Job: back up a piezo stack inside its housing and hold it central. Datum is the housing's mouth, depth counted inward along the bore, in mm. The bore is 4.0 and ends at depth 3.5, with a 4.7 recess 0.5 deep at the mouth and a 2 wide slot open along its top. The stack is 2×2 in section and has to lie from depth 0.8 to 4.8. Its outer end layer is inactive; the rest of its sides are live. Two leads leave its sides at depth 4.1, behind the bore, and pass through the slot as it slides in. The stack pushes outward with a steady 35 N and moves only 5 µm, so any give here is lost motion. Piece lengths vary by about 0.1, and the plug's depth is set under load at assembly. It may stand 0.3 out of the mouth. Lab air. Quantity 400 a year.

Lost motion rules out anything soft, so the plug is steel, 303 for easy turning. Shank and pocket are cut in one chucking, which keeps the stack on the bore's axis.

It is a cup. A 0.9 mm floor backs the stack, and a 2.9 mm pilot only 0.3 mm deep centres it by its corners, which measure 2.83 mm across. Past the pilot the cup opens to 3.2 mm, so the live part stands clear of the steel. The rim ends at depth 3.4, 0.7 mm short of the leads.

The 3.96 mm shank is bonded in the bore with a 0.02 mm film all round. About 30 mm² of it touches the housing once the slot is taken off, so 35 N is 1.2 MPa.

The 4.6 mm head closes the recess but doesn't bottom in it. The 0.15 mm left under the head lets the plug find its depth under load. The head stands 0.1 mm proud and is blackened.

The model, in build123d:

```python
"""End plug. z = 0 is the head's outer face, 0.1 outside the housing's mouth, and +Z points inward along the bore."""

from build123d import *

PLUG_D = 4.6
PLUG_HEAD = 0.45
PLUG_CHAMFER = 0.1
PLUG_L = 3.5
PLUG_FLOOR = 0.9
BORE_D = 4
GLUE = 0.04
CUP_D = 3.2
PILOT_D = 2.9
PILOT_DEPTH = 0.3
ON_FLOOR = (Align.CENTER, Align.CENTER, Align.MIN)

with BuildPart() as plug:
    Cylinder(PLUG_D / 2, PLUG_HEAD, align=ON_FLOOR)
    Cylinder((BORE_D - GLUE) / 2, PLUG_L, align=ON_FLOOR)
    rims = plug.edges().filter_by(GeomType.CIRCLE).sort_by(Axis.Z)
    chamfer([rims[0], rims[-1]], PLUG_CHAMFER)
    with Locations((0, 0, PLUG_L)):  # the pilot takes the corners of the stack's dead end layer
        CounterBoreHole(PILOT_D / 2, CUP_D / 2, PLUG_L - PLUG_FLOOR - PILOT_DEPTH, PLUG_L - PLUG_FLOOR)

result = plug.part
```
